The open mouth of a lampshade must stay round when people take hold of it to aim the light. The shade's body is a cone of 0.5 mm plastic sheet whose inside radius is 106 mm at the mouth and shrinks by 0.262 mm for each millimetre above it. The sheet's ends are glued in a lap on the inside, which stops 5 mm short of the mouth's edge and leaves a gap 9 mm wide in that edge beside the lap. The stiffener sits inside the cone, level with its edge, and a cloth tape is turned in round it and glued. It must be hidden by a band that covers the last 11 mm of the shade, and it must not discolour white cloth in warm air near a bulb. 10,000 shades are made a year.

Round wire suits a tape that has to wrap round it: there is no edge to cut the cloth. I use 3 mm mild steel, bent to a ring and closed by a butt weld, so there is no overlap to make a lump under the tape.

The ring's centre line lies 1.5 mm above the mouth, so its underside is level with the sheet's edge. At that height the cone's inside radius is 105.6 mm. Allowing for the slope, the wire touches the sheet when its centre line has a radius of 104.1 mm, so the ring is 208 mm across, centre to centre. Contact all round, but for the 9 mm gap at the sheet's seam, gives the glue a line that is otherwise unbroken, and the wire takes up only 3 of the 11 mm that the band hides. It also stays clear of the lap, which ends 5 mm from the edge.

White powder coat goes on after welding. It covers the weld and keeps rust off the cloth.

The part in CadQuery (millimetres):

```python
"""Bottom hoop. z = 0 is the shade's top edge; z runs down to the mouth, at z = 183."""

import math
import cadquery as cq

SHADE_H = 183
SHADE_TOP = 58
SHADE_BOTTOM = 106
HOOP_D = 3
SHADE_SLOPE = (SHADE_BOTTOM - SHADE_TOP) / SHADE_H
SLANT = math.hypot(1, SHADE_SLOPE)
HOOP_Z = HOOP_D / 2


def liner_r(z):
    return SHADE_TOP + SHADE_SLOPE * z


def hoop_r(z):
    return liner_r(z) - HOOP_D / 2 * SLANT


z = SHADE_H - HOOP_Z

wire = (
    cq.Workplane("XZ")
    .moveTo(hoop_r(z), z)
    .circle(HOOP_D / 2)
    .revolve(360, (0, 0, 0), (0, 1, 0))
)

result = wire
```
